On the side of a breaker's casing, hoses enter through a window, and a screwed cover closes its lower part. When the breaker is dragged along a wall, concrete catches the cover's edge and tears at its screws. Design a guard for that edge, 200 a year.

Datum is the window's centreline, at the underside of the casing's top flange. The cover lies on the casing's flat side and is 6 mm thick and 106 mm wide. Three M8 button screws hold it, with heads 4.4 mm high on its face. It reaches from 93 to 172 mm below the flange, with 33 mm radii at its lower corners. Above it the hoses come in, and must stay free over a width of 108 mm. The flange has a notch for them, 134 mm wide. The cover has to lift off straight outward.

What catches is a step, so I surround the cover with steel that stands higher than its screws. The rim is 12 mm S355 plate, and is welded to the casing so that it has no screws of its own to lose.

A rim level with the cover's face would guard the cover's edge, but not the heads of its screws: they would stand 4.4 mm above the rim, where concrete can still catch them. Cover and heads together reach 6 + 4.4 = 10.4 mm from the casing, just too much for 10 mm plate. With 12 mm the heads lie 1.6 mm below the rim's face, and the cover keeps its button screws.

The rim is a U, open at the top for the hoses. Inside it is 108 mm wide with 34 mm corner radii, which leaves 1 mm round the cover: enough to lift it out after painting, too little for rubble to get a hold. The legs run up to the flange and so shield the sides of the hose entry as well.

The strip is 13 mm wide all round, which brings the outside to 134 mm, in line with the flange's notch. The lower corners have 47 mm radii outside, so the rim slides off an edge instead of hooking on it. Laser cutting gives the whole shape from flat plate, with no bending.

The model, in OpenSCAD:

```openscad
// Window rim, drawn flat: x runs across from the window's centreline, y up the casing, z outward from its side.
// The underside of the casing's top flange lies at y = -157.

$fn = 192;
eps = 0.01;

HEAD_Z = -142;
HEAD_T = 15;
CASING_TOP = HEAD_Z - HEAD_T;
WINDOW_X = 54;
WINDOW_Z = [-330, -250];
WINDOW_R = 34;
RIM_W = 13;
RIM_T = 12;  // the cover's 6 and its screw heads' 4.4 lie below the rim's face

// An outline symmetric about x = 0, with its lower corners rounded.
module outline(x, bottom, top, r) {
    hull() {
        for (side = [-1, 1])
            translate([side * (x - r), bottom + r])
                circle(r);
        translate([-x, top - 1])
            square([2 * x, 1]);
    }
}

linear_extrude(RIM_T)
    difference() {
        outline(WINDOW_X + RIM_W, WINDOW_Z[0] - RIM_W, CASING_TOP, WINDOW_R + RIM_W);
        outline(WINDOW_X, WINDOW_Z[0], CASING_TOP + eps, WINDOW_R);
    }
```
